This part carries the whole turning upper half of a desktop robot arm, about 3 kg with a tilting moment of 2.5 N m, and 300 a year are wanted. From the swing axis, X to the rear, it joins a gearmotor above and a bearing spigot below, each with a 22 mm pilot 2 mm high, by four M4 screws on a 32 mm circle at 45°. On top stand two uprights (M3 screws at X ±25, Y ±33; 4 mm dowels at X ±14, Y ±25; feet out to Y ±37.5), a post with M3 threads in its foot at X 34.9 and 42.9, Y −11, and a plate with two 10 × 4 mm tabs, 4.5 mm long, at X 48.9, Y ±24; an M3 switch screw hangs at X −45, and fixed screw heads pass 2 mm below the underside at 36 mm radius.

Everything here is a hole pattern in one plane, so a flat plate does it: 5 mm 6061, laser-cut, then drilled, reamed and tapped in a jig and anodised. Rolled plate stays flat, and only the holes need a second operation.

The 5 mm takes both 2 mm pilots in one 22 mm bore with 1 mm between them, and gives the M3 threads ten pitches. The dowel holes are reamed 0.02 mm under size, so the dowels stay in when an upright is taken off.

The post's two screws come from below and are countersunk, because a 3 mm high cap head at X 34.9 would strike the fixed screws passing 2 mm under the plate. The sides are 80 mm apart, 2.5 mm beyond each upright's foot. The front is an arc of 52 mm radius round the switch screw. The rear arc has 63 mm, which leaves 4 mm of metal outside the corners of the tab slots.

The part in CadQuery (millimetres):

```python
"""Turntable."""

from math import cos, radians, sin
import cadquery as cq

SHOULDER_Z = 118
LEVER = 40
ANCHOR_RISE = 3.5
TIGHT = 0.02
CHAMFER = 0.3
CLEAR = {2: 2.4, 2.5: 2.9, 3: 3.4, 4: 4.5}  # clearance holes, ISO 273
SUNK_HEAD = {2: 4.6, 3: 6.8, 4: 9.2}  # countersinks for ISO 10642
TABLE_T = 5
TABLE_W = 80
TABLE_NOSE_R = 52
TABLE_TAIL_R = 63
STRIKER_R = 45  # the switch screw: at one end of the swing it sinks its switch's plunger 0.75 mm, which snaps at 0.5
UPRIGHT_Y = 22.5
UPRIGHT_BOLT_X = 25
UPRIGHT_BOLT_OUT = 10.5
DOWEL_D = 4
DOWEL_X = 14
DOWEL_SEAT = (4.8, 4.5, 1.5)
ANCHOR_Y = -7.5
ANCHOR_T = 7
ANCHOR_BOLTS_X = (-5, 3)
GEAR_PILOT_D = 22
GEAR_BOLT_R = 16
EYE_R = 7
BRACKET_T = 4
TAB_Y = 24
TAB_W = 10
TAB_PLAY = 0.4


def toward(start, length, heading):
    return start[0] + length * cos(radians(heading)), start[1] + length * sin(radians(heading))


ORIGIN = (0, 0)
SHOULDER = (0, SHOULDER_Z)
ANCHOR_PIN = toward(SHOULDER, LEVER, ANCHOR_RISE)
BRACKET_X = ANCHOR_PIN[0] + EYE_R
GEAR_BOLTS = [toward(ORIGIN, GEAR_BOLT_R, a) for a in range(45, 360, 90)]
UPRIGHT_BOLTS = [(x * UPRIGHT_BOLT_X, y * (UPRIGHT_Y + UPRIGHT_BOLT_OUT)) for y in (-1, 1) for x in (-1, 1)]
DOWELS = [(x * DOWEL_X, y * (UPRIGHT_Y + DOWEL_SEAT[1] - DOWEL_D / 2)) for y in (-1, 1) for x in (-1, 1)]
ANCHOR_MID_Y = ANCHOR_Y - ANCHOR_T / 2
ANCHOR_BOLTS = [(ANCHOR_PIN[0] + x, ANCHOR_MID_Y) for x in ANCHOR_BOLTS_X]


def is_mouth(rim):
    """Rims of the fitting bores, which get a lead-in."""
    pilot = abs(2 * rim.radius() - GEAR_PILOT_D) < 0.001
    dowel = abs(2 * rim.radius() - (DOWEL_D - TIGHT)) < 0.001
    return pilot or (dowel and rim.Center().z > TABLE_T / 2)


def turntable_outline():
    nose, tail = ((r * r - TABLE_W ** 2 / 4) ** 0.5 for r in (TABLE_NOSE_R, TABLE_TAIL_R))
    side = TABLE_W / 2
    return (
        cq.Workplane("XY")
        .moveTo(-nose, -side)
        .lineTo(tail, -side)
        .threePointArc((TABLE_TAIL_R, 0), (tail, side))
        .lineTo(-nose, side)
        .threePointArc((-TABLE_NOSE_R, 0), (-nose, -side))
        .close()
        .pushPoints([(BRACKET_X + BRACKET_T / 2, y) for y in (-TAB_Y, TAB_Y)])
        .rect(BRACKET_T + TAB_PLAY, TAB_W + TAB_PLAY)
    )


table = (
    turntable_outline()
    .extrude(TABLE_T)
    .faces(">Z")
    .workplane(origin=(0, 0, 0))
    .pushPoints([ORIGIN])
    .hole(GEAR_PILOT_D)
    .pushPoints(GEAR_BOLTS)
    .hole(CLEAR[4])
    .pushPoints([*UPRIGHT_BOLTS, (-STRIKER_R, 0)])
    .hole(3)
    .pushPoints(DOWELS)
    .hole(DOWEL_D - TIGHT)
)

# countersunk from below, where the workplane's y points the other way
table = (
    table.faces("<Z")
    .workplane(origin=(0, 0, 0))
    .pushPoints([(x, -y) for x, y in ANCHOR_BOLTS])
    .cskHole(CLEAR[3], SUNK_HEAD[3], 90)
)

result = table.edges("%CIRCLE").filter(is_mouth).chamfer(CHAMFER)
```
